Between a robot's shoulder reducer and its lower arm lies a gap of 56.5 mm, and this part must carry the drive's torque across it. Take the arm's seat, 180 mm across, as datum, and count angles counter-clockwise as seen from the reducer. Arm and reducer each have a 120 mm centring bore, the reducer's being 6 mm deep. Nine M12 screws of class 10.9 on a 142 mm circle, the first at 90°, come through the reducer and thread into the arm. On the same circle the reducer has M8 threads at 150° and 350° and a 10 mm pin hole at 270°; the arm has a 10 mm pin hole at 110°. An 8 mm gauge pin arrives radially at 190°, 31.5 mm from the datum. The housing round it is 225 mm wide. Peak torque is 4,000 N m, and an overrun may briefly exceed that. Make 50 a year.

The torque goes through by friction at the two faces: 9 x 57 kN x 0.13 x 71 mm gives about 4,700 N m, some 18 % above the peak. An overrun can slip the joint, so the zero is checked afterwards. The gauge pin shows only a slip at the reducer's face, and the arm's face, without the M8 screws, slips first; so with the pin in, an inclinometer must also show the arm upright.

The part is turned from C45 hollow bar. Its 177 mm outside leaves nearly 11 mm beyond the screw holes, and its 104 mm bore leaves an 8 mm wall in the spigots. A 5 mm spigot at each end centres reducer and arm.

A spigot can't fix the angle, so each face has a 12 mm hole, 12 deep, for the shank of a diamond pin whose 10 mm head enters the neighbour. Two counterbored M8 holes let the spacer be screwed to the reducer on the bench; the heavy arm then meets a spigot and pin that stand fast.

The gauge pin's hole is 12 mm deep and lies midway between two M12 holes, so it breaks into neither.

CAD program (build123d, mm):

```python
"""Arm spacer. z points to the reducer; the arm's seat, the brief's datum, lies at z = 98.5."""

import math
from build123d import *

LEAD_IN = 1
CLEAR = {3: 3.4, 4: 4.5, 5: 5.5, 6: 6.6, 8: 9, 10: 11, 12: 13.5, 16: 17.5, 20: 22}
COUNTERBORE = {5: 10, 6: 11, 8: 15, 10: 18, 12: 20, 16: 26}
PILOT_PLAY = 0.06
TIGHT = 0.02  # the interference of a pressed bearing ring or pin
SPOT = 1.5
ZERO_PIN, ZERO_DEPTH = 8, 12  # at an axis's zero a gauge pin slides through a reamed hole in each of its two links
DIAMOND_STEP = 2  # a diamond pin's shank is so much thicker than its head, so the piece that it clocks traps it


def polar(r, angle, centre=(0, 0)):
    return (centre[0] + r * math.cos(math.radians(angle)), centre[1] + r * math.sin(math.radians(angle)))


def ring(circle, count, start=0):
    return [polar(circle / 2, start + 360 * k / count) for k in range(count)]


def turned(points, angle):
    return [polar(math.hypot(x, y), angle + math.degrees(math.atan2(y, x))) for x, y in points]


PILOT = 5
SHOULDER_REDUCER = dict(flange=(250, 20), body=(200, -47), pilot=None, carrier=(172, -50, 23), input=(96, 50), hub=(112, 33, 70), ratio=54,
                        case_holes=ring(230, 12, 15), case_screw=10, bolts=ring(142, 9, 90), bolt=12, bolt_seat=10, wheel_holes=ring(92, 6, 30), recess=120, spigot=8, bearing=(40, 62, 12))
REDUCER_SEAT = 205
ARM_ZERO = (100, 190)
ZERO_Z = 130
ARM_IN = 85
ARM_T = 15
ARM_OUT = ARM_IN + ARM_T
ARM_SEAT = ARM_OUT - SPOT
ARM_BEARING = (170, 196, 13)
SPACER_D = 177
SPACER_BORE = 104
LINK_PIN, CARRIER_PIN, *SPACER_SCREWS = [turned(SHOULDER_REDUCER["bolts"], 20)[gap] for gap in (0, 4, 1, 6)]  # between the bolts
SPACER_PIN = 10
SPACER_PIN_IN = 12
SPACER_SCREW_SEAT = 43
UP = (Align.CENTER, Align.CENTER, Align.MIN)


def disc(d, z0, z1, at=((0, 0),), mode=Mode.ADD, plane=Plane.XY):
    with Locations(*[plane.location * Pos(x, y, min(z0, z1)) for x, y in at]):
        Cylinder(d / 2, abs(z1 - z0), align=UP, mode=mode)


def bore(d, z0, z1, at=((0, 0),), plane=Plane.XY):
    disc(d, z0, z1, at, Mode.SUBTRACT, plane)


def counterbored(d, face, seat, end, at):
    bore(CLEAR[d], face, end, at)
    bore(COUNTERBORE[d], face, seat, at)


def rims(part, *circles):
    """The round edges about z with these (diameter, z)."""
    return [e for e in part.edges().filter_by(GeomType.CIRCLE)
            if any(abs(2 * e.radius - d) < 1e-3 and (e.arc_center - Vector(0, 0, z)).length < 1e-3 for d, z in circles)]


def radial(angle):
    """A plane through the z axis whose y is up and whose z points out at this angle."""
    return Plane((0, 0, 0), (*polar(1, angle + 90), 0), (*polar(1, angle), 0))


OUTPUT_FACE = REDUCER_SEAT + SHOULDER_REDUCER["carrier"][1]
face = ARM_SEAT
shoulder = ARM_SEAT
zero = ARM_ZERO[1]

spigot = SHOULDER_REDUCER["recess"] - PILOT_PLAY
with BuildPart() as spacer:
    disc(spigot, face - PILOT, OUTPUT_FACE + PILOT)
    disc(SPACER_D, shoulder, OUTPUT_FACE)
    if face < shoulder:  # not on this spacer: its face and shoulder coincide
        disc(ARM_BEARING[0] + TIGHT, face, shoulder)
    bore(SPACER_BORE, face - PILOT, OUTPUT_FACE + PILOT)
    chamfer(rims(spacer, (spigot, face - PILOT), (spigot, OUTPUT_FACE + PILOT), (ARM_BEARING[0] + TIGHT, face)), LEAD_IN)
    bore(CLEAR[12], face, OUTPUT_FACE, SHOULDER_REDUCER["bolts"])
    counterbored(8, face, OUTPUT_FACE - SPACER_SCREW_SEAT, OUTPUT_FACE, SPACER_SCREWS)
    bore(SPACER_PIN + DIAMOND_STEP, face, face + SPACER_PIN_IN, [LINK_PIN])
    bore(SPACER_PIN + DIAMOND_STEP, OUTPUT_FACE, OUTPUT_FACE - SPACER_PIN_IN, [CARRIER_PIN])
    bore(ZERO_PIN, SPACER_D / 2 - ZERO_DEPTH, SPACER_D, [(0, ZERO_Z)], radial(zero))

result = spacer.part
```
